Design the closed end of a hydraulic cylinder. Oil enters here to push the piston out, and is trapped here to brake it on the way home.

Take the tube's rear end face and the axis as datum. The tube has a 40 H8 bore, 45 mm outside and a 2 mm inner bevel. The piston's 24 mm stop face comes to rest 8 mm inside it. From that face a 19.9 h7 spear runs 22 mm rearward. Four M6 tie rods on a 37 mm square end 31 mm behind the datum and take washers and nuts 6.8 mm high together.

A G 1/4 port (ISO 1179-1) faces up. The throttle and check valve screw in by M10 × 1: the needle's cone (Ø3.2 to 1.6) works 13.7 to 10.7 mm from the axis, and the 6 mm ball's centre sits at 14.2 mm. An M5 screw lets out air from the top. Proof pressure is 5.25 MPa, trapped oil up to 9 MPa. Yearly need: 2,000.

Threads, a close bore and a valve seat in one block call for steel. I use 50 mm square C45 bar, turned at both ends and drilled on the mill.

The block is 22 mm long, so washers and nuts go on with 2.2 mm of tie rod to spare. An 8 mm spigot of 39.95 mm centres the tube, carries the O-ring and stops the piston.

The spear closes a 20 H7 bore, 11 mm long. Behind it a 22 mm chamber meets the port and leaves 4 mm beyond the spear's end. The floor is 4 mm thick. As a clamped disc at proof pressure it sees 0.75 × 5.25 × 11²/4² = 30 MPa.

The small ways to needle and check valve open 14 mm from the axis, clear of the stop face, so returning oil can push on the piston at once. A slanted 2 mm way leads from near the top of the bore to the bleed screw.

The model, in CadQuery:

```python
"""Rear cover 40."""

from math import hypot, radians, sqrt, tan
import cadquery as cq

BORE = 40  # H8, honed
TUBE = 45  # outside
COVER = 50  # side of the square
TIE_SQUARE = 37
SIDE = COVER / 2
REAR = 22
SPIGOT = 8
SLIP = 0.05  # spigots, gland, bush, needle, wear strip
EDGE = 0.5
TAP_LEAD = 3  # pitches that a tap's tip runs past the full thread
DRILL_POINT = 118
CORD_DEPTH, CORD_WIDTH = 1.6, 2.7  # the groove that squeezes the O-ring's cord by 20 to 25 %
CORNER = 3
TIE_HOLE = 6.6
PORT_AT = 11  # port and valves, from the face that bears on the tube
PORT = 13.157
PORT_MOUTH = 13.4
PORT_SKIM = 0.2  # the whole port side is faced, for the fitting's seal (ISO 1179-1 asks for 20 across)
TUBE_RING_AT = 4.8  # middle of the spigot's groove, well inside the tube's lead-in
LAND = 11  # length of the cushion bore
REAR_BORE, REAR_CHAMBER, REAR_FLOOR = 20, 22, 4
VALVE_THREAD, VALVE_PITCH, VALVE_LENGTH = 10, 1, 8  # for the check plug and for the needle's guide
VALVE_RECESS, SEAT_DEPTH = 14, 13
VALVE_CORE = VALVE_THREAD - VALVE_PITCH
GUIDE_RECESS, NEEDLE_SEAT, NEEDLE_WAY = 0.5, 2.5, 2
CHECK_RECESS, CHECK_SEAT, CHECK_WAY = 3.5, 4, 3
WAY_UNDER, WAY_SHORT = 11, 3  # the oil ways from the spigot's face: under the cover's side; they end this far short of the valve's axis, clear of its seat
BLEED_THREAD, BLEED_LENGTH = 5, 8
BLEED_CORE, BLEED_CORE_DEPTH = 4.2, 10.5
BLEED_WAY, BLEED_WAY_DEPTH = 2, 16.5
BLEED_AT, BLEED_UNDER = 7, 8  # from the face that bears on the tube; under the upper tie rod
BLEED_HEIGHT = TIE_SQUARE / 2 - BLEED_UNDER
AIR_WAY, AIR_WAY_UNDER, AIR_WAY_ASIDE = 2, 15.5, 9.5  # it meets the bleed hole this far under the cover's side, and slants this far across to the top of the bore
AIR_MOUTH, AIR_MOUTH_IN = 3, 3.2  # the dimple that it starts from: across, and its middle inside the bore's radius
GUIDE_SHANK = 7
COPPER_THICK = 1
GUIDE_AT = COPPER_THICK - GUIDE_RECESS


def tap_depth(length, pitch):
    """Of the tap's tip, for the thread's length to be full."""
    return round(length + TAP_LEAD * pitch, 1)


def point_length(d, angle=DRILL_POINT):
    """How far a drill's tip runs ahead of its full diameter."""
    return d / 2 / tan(radians(angle / 2))


def valve_hole(cover, mouth, recess, length, seat):
    """Recess for the copper ring, thread, core and seat, from a mouth in the cover's side."""
    return (
        cover.copyWorkplane(mouth)
        .pushPoints([(0, 0)])
        .cboreHole(VALVE_THREAD, VALVE_RECESS, recess, tap_depth(length, VALVE_PITCH))
        .pushPoints([(0, 0)])
        .hole(VALVE_CORE, SEAT_DEPTH)
        .pushPoints([(0, 0)])
        .hole(seat, SIDE)
    )


# The covers' square from x = 0, with round corners and chamfered ends
cover = (
    cq.Workplane("YZ")
    .rect(COVER, COVER)
    .extrude(REAR)
    .edges("|X")
    .fillet(CORNER)
    .faces("<X or >X")
    .edges()
    .chamfer(EDGE)
)

# the port's sealing face
cover = cover.cut(
    cq.Workplane("XY", origin=(0, 0, SIDE - PORT_SKIM))
    .rect(2 * COVER, 2 * COVER)
    .extrude(1)
)

# spigot
spigot = (
    cq.Workplane("YZ")
    .circle((BORE - SLIP) / 2)
    .extrude(-SPIGOT)
    .faces("<X")
    .edges()
    .chamfer(EDGE)
)
ring_groove = (
    cq.Workplane("YZ", origin=(-TUBE_RING_AT - CORD_WIDTH / 2, 0, 0))
    .circle(TUBE / 2)
    .circle(BORE / 2 - CORD_DEPTH)
    .extrude(CORD_WIDTH)
)
cover = cover.union(spigot).cut(ring_groove)

# G 1/4
cover = (
    cover.copyWorkplane(cq.Workplane("XY", origin=(PORT_AT, 0, SIDE - PORT_SKIM)))
    .pushPoints([(0, 0)])
    .cskHole(PORT, PORT_MOUTH, 90, SIDE)
)

# the cushion's throttle, and the check valve that lets the oil in past it
needle_mouth = cq.Workplane("ZX", origin=(PORT_AT, SIDE, 0))
check_mouth = cq.Workplane("YX", origin=(PORT_AT, 0, -SIDE))
cover = valve_hole(cover, needle_mouth, GUIDE_RECESS, GUIDE_SHANK - GUIDE_AT, NEEDLE_SEAT)
cover = valve_hole(cover, check_mouth, CHECK_RECESS, VALVE_LENGTH, CHECK_SEAT)

# oil ways
for y, z, d in [(SIDE - WAY_UNDER, 0, NEEDLE_WAY), (0, WAY_UNDER - SIDE, CHECK_WAY)]:
    cover = cover.cut(
        cq.Workplane("YZ", origin=(-SPIGOT, y, z))
        .circle(d / 2)
        .extrude(SPIGOT + PORT_AT - WAY_SHORT)
    )

# bleed hole
core_end = BLEED_CORE_DEPTH + point_length(BLEED_CORE) - point_length(BLEED_WAY)
bleed = (
    cq.Workplane("XY", origin=(BLEED_AT, SIDE, BLEED_HEIGHT))
    .polyline([
        (0, 0),
        (BLEED_THREAD / 2, 0),
        (BLEED_THREAD / 2, -BLEED_LENGTH),
        (BLEED_CORE / 2, -BLEED_LENGTH),
        (BLEED_CORE / 2, -BLEED_CORE_DEPTH),
        (BLEED_WAY / 2, -core_end),
        (BLEED_WAY / 2, -BLEED_WAY_DEPTH),
        (0, -BLEED_WAY_DEPTH - point_length(BLEED_WAY)),
    ])
    .close()
    .revolve(360, (0, 0), (0, 1))
)
cover = cover.cut(bleed)

# air way: from the top of the spigot's face to the bleed hole. It passes under the O-ring and beside the port
air_y = SIDE - AIR_WAY_UNDER
air_top = sqrt((BORE / 2 - AIR_MOUTH_IN) ** 2 - (air_y - AIR_WAY_ASIDE) ** 2)
air_in = cq.Vector(-SPIGOT, air_y - AIR_WAY_ASIDE, round(air_top, 1))
air_out = cq.Vector(BLEED_AT, air_y, BLEED_HEIGHT)
air_mouth = (
    cq.Workplane("XY", origin=air_in.toTuple())
    .polyline([(0, 0), (AIR_MOUTH / 2, 0), (0, AIR_MOUTH / 2)])
    .close()
    .revolve(360, (0, 0), (1, 0))
)
air_way = (
    cq.Workplane(cq.Plane(origin=air_in, normal=air_out - air_in))
    .circle(AIR_WAY / 2)
    .extrude((air_out - air_in).Length)
)
cover = cover.cut(air_mouth).cut(air_way)

tie_holes = (
    cq.Workplane("YZ")
    .rarray(TIE_SQUARE, TIE_SQUARE, 2, 2)
    .circle(TIE_HOLE / 2)
    .extrude(REAR)
)
cover = cover.cut(tie_holes)

# cushion bore and port chamber
chamber = (
    cq.Workplane("XY")
    .polyline([
        (-SPIGOT, 0),
        (-SPIGOT, REAR_BORE / 2 + EDGE),
        (-SPIGOT + EDGE, REAR_BORE / 2),
        (LAND - SPIGOT, REAR_BORE / 2),
        (LAND - SPIGOT, REAR_CHAMBER / 2),
        (REAR - REAR_FLOOR, REAR_CHAMBER / 2),
        (REAR - REAR_FLOOR, 0),
    ])
    .close()
    .revolve(360, (0, 0), (1, 0))
)
result = cover.cut(chamber)
```
